An orchard carrier's drive chain runs inside a side frame, and branches must be kept off it. This part closes the frame's outer face.

Seen from the side, from mid-length and from the top of the lower rail:
- the frame opening is bounded by 30 mm square tubes at its top and ends, and by the rail below, a channel whose 4 mm upper flange ends flush with the tubes' outer face
- outside the tubes it is 1,024 mm long at the bottom and 530 mm at the top, 220 mm up, with straight sloping ends
- 3.4 mm pilot holes for 4.2 mm tapping screws lie at ±250 mm, 205 mm up, and at ±484.5 mm, 9.7 mm up
- the nearest moving bolt head is 8.8 mm behind the tubes' outer face

It carries no load. It comes off for chain service with a hand tool. Expect rain, mud and scratches. 600 a year.

With no load to carry and 8.8 mm of free depth behind it, a flat sheet on the tubes' outer face is enough, provided that its bottom edge bears on the rail too. I leave out folds: they would cost a second operation, and the tubes already back the top and the sloping ends.

It is 1.2 mm DC01, laser cut and powder coated. The outline follows the frame but stays 2 mm inside the sloping edges and 4 mm below the top, so a slightly crooked weldment never shows an overhanging edge. That makes it 1,018 mm long at the height of the rail's top, 533 mm at its own top and 222 mm high, of which 6 mm lie below the rail's top. The corners have 1.5 mm radii for the hands that take it off.

The four holes are 7 mm, with 12 mm washers under the screw heads. Holes of 4.5 mm would give the 4.2 mm screws only 0.15 mm of play each way. A welded frame of this length is easily 1 mm out, so the screws could miss their pilot holes; 7 mm gives 1.4 mm each way.

The bottom edge has no tube behind it. If it ended at the rail's top, it could flex when someone leans on it, far enough to touch the turning bolt head. So between -455 and 455 mm, clear of the sloping tubes' welds, it reaches 6 mm further down and bears on the rail's flange. That is 2 mm more than the flange's 4 mm, so the sheet still covers it when the screws' play lets it sit 1.4 mm high. The sheet then spans 190 mm between rail and top tube, and a lean of 300 N bends it by about 0.017 x 300 x 190² / 33,200 = 5.5 mm, short of the 8.8 mm. It keeps branches out but is no step.

CAD program (build123d, mm):

```python
"""Cover."""

import math
from build123d import *

SIDES = ENDS = (-1, 1)
TYRE_D = 510
AXLE_Z = TYRE_D / 2
DECK_Z = 500
DECK_L = 530
TUBE = 30
RAIL_H = 50
RAIL_TOP = AXLE_Z + RAIL_H / 2
FOOT_X = 512  # where a strut's outer face meets the rail
STRUT_ANGLE = math.degrees(math.atan2(DECK_Z - RAIL_TOP, FOOT_X - DECK_L / 2))
CROSS_X = (DECK_L - TUBE) / 2
COVER_T = 1.2
COVER_MARGIN = 4
COVER_HOLE = 7  # play for a welded frame; a 12 mm washer under each screw's head covers it
LAP_X, LAP = 455, 6  # between the struts' welds the bottom edge laps over the rail's flange, and bears on it
STRUT_SCREW = (27, 11)  # along a strut from its foot, and below its outer face
COVER_FOOT = (FOOT_X - STRUT_SCREW[0] * math.cos(math.radians(STRUT_ANGLE)) - STRUT_SCREW[1] * math.sin(math.radians(STRUT_ANGLE)),
              RAIL_TOP + STRUT_SCREW[0] * math.sin(math.radians(STRUT_ANGLE)) - STRUT_SCREW[1] * math.cos(math.radians(STRUT_ANGLE)))
COVER_SCREWS = [(e * x, z) for e in ENDS for x, z in ((CROSS_X, DECK_Z - TUBE / 2), COVER_FOOT)]

inset, run = COVER_MARGIN / 2 / math.sin(math.radians(STRUT_ANGLE)), 1 / math.tan(math.radians(STRUT_ANGLE))
high = DECK_Z - COVER_MARGIN - RAIL_TOP
with BuildPart() as cover:
    with BuildSketch() as outline:
        Polygon((inset - FOOT_X, 0), (-LAP_X, 0), (-LAP_X, -LAP), (LAP_X, -LAP), (LAP_X, 0), (FOOT_X - inset, 0), (FOOT_X - inset - high * run, high), (inset + high * run - FOOT_X, high), align=None)
        fillet(outline.vertices(), 1.5)
        with Locations(*[(x, z - RAIL_TOP) for x, z in COVER_SCREWS]):
            Circle(COVER_HOLE / 2, mode=Mode.SUBTRACT)
    extrude(amount=COVER_T)

result = cover.part
```
